Structural link of a robot's forearm, between the elbow's bridge and the wrist's rotating drive. Positions are from the elbow axis, toward the hand.

- Bridge: shoulder at 54 mm, then a 30.95 mm spigot to 78, with two opposite M4 threads at 66.
- Wrist drive: shoulder at 194.5 mm. Its 30.95 mm tail points back to the elbow, with four M3 threads at 178, 90 degrees apart. Behind it a slip ring's holder, 30.6 across, reaches back to 156, and the slip ring, 15.5 across, to 130.
- A flat loom, 9.4 x 1.3, comes along the outside, a quarter turn from the bridge's M4 threads, and must get in near 110 mm.
- The cover's end ring, at 160 to 163 mm, has a 38 mm bore.
- Bending at the bridge: 22 N m. Twist: 13.6 N m.
- Four a year.

Both neighbours are round plugs, and the slip ring needs the room between them, so the link is a tube. It is turned from 7075 bar, which lets me bore true seats at both ends, and then drilled in a jig.

Screw heads decide the wall, not strength. An M4 countersunk head is 2.5 mm deep, so the wall over the 31 mm seats is 3 mm and the outside 37. Under 22 N m that section sees 9 MPa.

The tube is 140.5 mm long and fills the distance between the two shoulders. The wrist end is bored to 31 as far back as 154 mm, 2 mm past the slip ring's holder, so drive and slip ring slide out together. Between the seats the bore is 29, which leaves 4 mm of wall where two opposite 12 mm windows weaken it. The loom passes one of them flat.

CAD program (CadQuery, mm):

```python
"""Forearm tube."""

import math
import cadquery as cq

ROTATOR_AT = 216
BRIDGE_TO = 54
FOREARM_TUBE_D = 37


class WRIST:
    """The wrist drive. Its own z runs from its output face, 216 mm from the elbow axis, back to its tail."""
    tail = 31
    radial = (4, 3, 38)
    step = 21.5


CLEARANCE = {2: 2.4, 2.5: 2.9, 3: 3.4, 4: 4.5, 5: 5.5, 6: 6.6, 8: 9, 10: 11}


def countersunk(body, d, z, angles, m, depth):
    """Countersunk screw holes from the outside of a tube, square to its axis."""
    over = 0.2
    for a in angles:
        out = cq.Vector(math.cos(math.radians(a)), math.sin(math.radians(a)), 0)
        origin = out * (d / 2 + over) + cq.Vector(0, 0, z)
        place = cq.Workplane(cq.Plane(origin, (0, 0, 1), out))
        body = (
            body.copyWorkplane(place)
            .pushPoints([(0, 0)])
            .cskHole(CLEARANCE[m], round(2.24 * m, 2) + 2 * over, 90, depth + over)
        )
    return body


def tail_angles(d):
    return [90 + k * 360 / d.radial[0] for k in range(d.radial[0])]


SPIGOT_END, SPIGOT_SCREW = BRIDGE_TO + 24, BRIDGE_TO + 12
TUBE_WINDOW = 110
HOLDER = (50, 60)

edge = 0.4  # lead-in chamfer
top = ROTATOR_AT - WRIST.step
outer, socket, bore = FOREARM_TUBE_D / 2, WRIST.tail / 2, 29 / 2
bore_from, bore_to = SPIGOT_END + 2, ROTATOR_AT - HOLDER[1] - 2

profile = [
    # outside
    (outer - edge, BRIDGE_TO),
    (outer, BRIDGE_TO + edge),
    (outer, top - edge),
    (outer - edge, top),
    # inside
    (socket + edge, top),
    (socket, top - edge),
    (socket, bore_to),
    (bore + edge, bore_to),
    (bore, bore_to - edge),
    (bore, bore_from + edge),
    (bore + edge, bore_from),
    (socket, bore_from),
    (socket, BRIDGE_TO + edge),
    (socket + edge, BRIDGE_TO),
]

piece = cq.Workplane("XZ").polyline(profile).close().revolve(360, (0, 0, 0), (0, 1, 0))

# The holes for the screws that go into the drive's tail
piece = countersunk(piece, FOREARM_TUBE_D, ROTATOR_AT - WRIST.radial[2], tail_angles(WRIST),
                    WRIST.radial[1], (FOREARM_TUBE_D - WRIST.tail) / 2 + 1)
piece = countersunk(piece, FOREARM_TUBE_D, SPIGOT_SCREW, (90, 270), 4, 3.5)

# Windows on both sides
windows = cq.Workplane("YZ").center(0, TUBE_WINDOW).circle(12 / 2).extrude(FOREARM_TUBE_D, both=True)

result = piece.cut(windows)
```
